Design the shaft of a drone motor that is hosed down after work. With heights from the lower bearing's underside, it runs in two 15 mm bearings at 0 to 9 and 23.5 to 32.5, passes through a spacer of 15.1 mm bore that fills the gap between their inner rings, is pressed into a rotor bell of 16 mm bore from 32.5 to 43.5, and centres a propeller hub of 19 mm bore that starts at 45, with room up to 50. The propeller lifts the bell with up to 360 N while its torque passes straight from bell to hub; from below, an M6 screw, whose tip reaches 13.5, draws a washer against the lower bearing's inner ring, and 1,500 shafts a year are wanted.

The shaft carries lift and bending but no torque, so it needs no key. It is turned from stainless 420 for the wet, hardened on the journal and ground.

The journal is 14.99 mm, which slides through both bearings; the screw clamps their inner rings endwise. The shaft starts 0.5 mm above the lower bearing's underside, so the washer presses on the ring and not on the shaft. An M6 thread 16 mm deep takes the screw.

Above the journal a short cone leads to the 16.04 mm press seat. The 18.96 mm head on top of the bell stops it from being lifted off, so the 360 N doesn't hang on the press fit. The same head, 6.5 mm high, reaches 5 mm into the hub and centres it. Its top has a round recess 8 mm across and 4 deep.

CAD program (build123d, mm):

```python
"""Shaft, head up; z = 0 is its lower end, 0.5 above the lower bearing's underside.

UPPER_BEARING_Z, RING_Z, BELL_Z and SHAFT_Z are heights in the whole drive, where that underside is at 73.
"""

from build123d import *

PITCH = {2: 0.4, 3: 0.5, 4: 0.7, 5: 0.8, 6: 1.0}
LEAD_IN = 0.4
BEARING_W = 9
UPPER_BEARING_Z = 96.5
RING_Z = 84
RING_H = 23.5
BELL_Z = RING_Z + RING_H
FAN_H = 9
NOSE_Z = UPPER_BEARING_Z + BEARING_W - BELL_Z
JOURNAL_D, SHAFT_SEAT_D, SHAFT_Z, SHAFT_LEAD = 14.99, 16.04, 73.5, 0.8
SHAFT_HEAD_D, SHAFT_HEAD_H, SHAFT_DIMPLE = 18.96, 6.5, (8, 4)
SHAFT_SEAT_FROM, SHAFT_HEAD_FROM = BELL_Z + NOSE_Z + 1 - SHAFT_Z, BELL_Z + FAN_H - SHAFT_Z
SHAFT_THREAD = 16  # M6
TOP = (Align.CENTER, Align.CENTER, Align.MAX)


def turned(*points):
    """A solid of revolution about z through (radius, height) points."""
    with BuildPart() as part:
        with BuildSketch(Plane.XZ):
            Polygon(*points, align=None)
        revolve(axis=Axis.Z)
    return part.part


def drill_depth(size, thread):
    """How deep the tap drill goes under a blind thread."""
    return thread + 2 * PITCH[size]


def tapped(size, thread):
    """A blind tapped hole, down from z = 0."""
    core = (size - PITCH[size]) / 2
    return turned((0, 0), (size / 2, 0), (size / 2, -thread), (core, -thread), (core, -drill_depth(size, thread)), (0, -drill_depth(size, thread)))


journal, seat, head, c = JOURNAL_D / 2, SHAFT_SEAT_D / 2, SHAFT_HEAD_D / 2, LEAD_IN
top = SHAFT_HEAD_FROM + SHAFT_HEAD_H
with BuildPart() as shaft:
    add(turned((0, 0), (journal - SHAFT_LEAD, 0), (journal, SHAFT_LEAD), (journal, SHAFT_SEAT_FROM), (seat, SHAFT_SEAT_FROM + 1), (seat, SHAFT_HEAD_FROM),
               (head, SHAFT_HEAD_FROM), (head, top - c), (head - c, top), (0, top)))
    with Locations((0, 0, top)):
        Cylinder(SHAFT_DIMPLE[0] / 2, SHAFT_DIMPLE[1], align=TOP, mode=Mode.SUBTRACT)
    with Locations(Plane((0, 0, 0), z_dir=(0, 0, -1))):
        add(tapped(6, SHAFT_THREAD), mode=Mode.SUBTRACT)

result = shaft.part
```
